Please design the cover that closes a servo from below. Heights are in mm from its bottom face.

The body above is 20 × 40.6 with R1.5 corners and meets the cover at 5.8. Its eight-sided lip, 18.36 × 38.96 with the corners cut about 5.9, reaches 1.5 down into the cover and carries a sealing cord that needs a smooth wall. Four M2 × 22 pan-head screws on 15 × 35.6 come from below. Their heads are Ø3.5 × 1.3 and mustn't stand proud, and their threads run from 17.8 to 24.2.

A circuit board, 17.8 × 38.4 with the corners cut about 5.7, hangs from the motor with its underside at 2.5. Parts up to 1.2 high sit under it and want as much floor as you can give. They must not hit anything if the servo is knocked. A 13.5 × 17.5 × 1.25 soft pad carries the board's heat into the cover. IP54, 3,000 a year.

Heat has to pass through the floor and a cord has to seal against the mouth, so the cover is milled from 6061-T6 and anodised.

The floor is 0.8 mm thick. A ledge at 2.3 mm sits 0.2 mm under the board's edge. The tallest parts end 0.5 mm above the floor, so a knock lands the board on the ledge first.

Four corner reliefs, 5 × 5.2 mm and 1.4 mm deep, take the screw heads with 0.1 mm to spare. From there a 22 mm screw reaches 23.4 mm, which gives 5.6 mm of thread. The well in the floor is a cross, 16.8 × 28.6 plus 8.4 × 36.4 mm. That shape leaves 0.8 mm of metal beside each relief.

The mouth's cut corners leave about 0.67 mm to the 2.2 mm screw holes. A 0.2 mm chamfer leads the cord in. The cover is symmetrical, so it fits either way round.

CAD program (CadQuery, mm):

```python
"""Bottom cover. A tray whose ledge backs the board against a knock."""

import cadquery as cq

WIDTH = 20
LENGTH = 40.6
CORNER = 1.5
LOW_SEAM = 5.8
BEVEL = 0.3
SEAM_BEVEL = 0.15
RELIEF_W, RELIEF_L, RELIEF_H, RELIEF_R, RELIEF_NOSE = 5, 5.2, 1.4, 2, 1
SCREW_X = 15
SCREW_Y = 35.6
SCREW_HOLE = 2.2
WALL = 0.8
SPIGOT_CUT = 5.9
SPIGOT_R = 3
LEAD_IN = 0.2
FLOOR, LEDGE, WELL_W, WELL_L, WELL_END_W, WELL_END_L = 0.8, 2.3, 16.8, 28.6, 8.4, 36.4


def rounded_block(width, length, radius, z, height):
    return (
        cq.Workplane("XY", origin=(0, 0, z))
        .rect(width, length)
        .extrude(height)
        .edges("|Z")
        .fillet(radius)
    )


def case():
    block = rounded_block(WIDTH, LENGTH, CORNER, RELIEF_H, LOW_SEAM - RELIEF_H)
    return block.faces(">Z").edges().chamfer(SEAM_BEVEL)


def spigot():
    """The eight-sided mouth of the cover."""
    return (
        cq.Workplane("XY", origin=(0, 0, LEDGE))
        .rect(WIDTH - 2 * WALL, LENGTH - 2 * WALL)
        .extrude(LOW_SEAM)
        .edges("|Z")
        .chamfer(SPIGOT_CUT)
        .edges("|Z")
        .fillet(SPIGOT_R)
    )


def foot():
    """The bottom face: a cross between the four screw reliefs."""
    reliefs = (
        cq.Workplane("XY")
        .rarray(WIDTH, LENGTH, 2, 2)
        .rect(2 * RELIEF_W, 2 * RELIEF_L)
        .extrude(RELIEF_H)
        .edges("|Z")
        .fillet(RELIEF_R)
    )
    return (
        cq.Workplane("XY")
        .rect(WIDTH, LENGTH)
        .extrude(RELIEF_H)
        .cut(reliefs)
        .edges("|Z")
        .filter(lambda e: abs(e.Center().x) > WIDTH / 2 - 0.1 or abs(e.Center().y) > LENGTH / 2 - 0.1)
        .fillet(RELIEF_NOSE)
        .faces("<Z")
        .edges()
        .chamfer(BEVEL)
    )


def well():
    middle = rounded_block(WELL_W, WELL_L, SPIGOT_R, FLOOR, LEDGE)
    return middle.union(rounded_block(WELL_END_W, WELL_END_L, SPIGOT_R, FLOOR, LEDGE))


cover = foot().union(case()).cut(spigot()).cut(well())

# The rim of the mouth
mouth = cover.faces(">Z").val().innerWires()
cover = cover.newObject(mouth).edges().chamfer(LEAD_IN)

result = (
    cover.faces(">Z")
    .workplane(origin=(0, 0, LOW_SEAM))
    .rarray(SCREW_X, SCREW_Y, 2, 2)
    .hole(SCREW_HOLE)
)
```
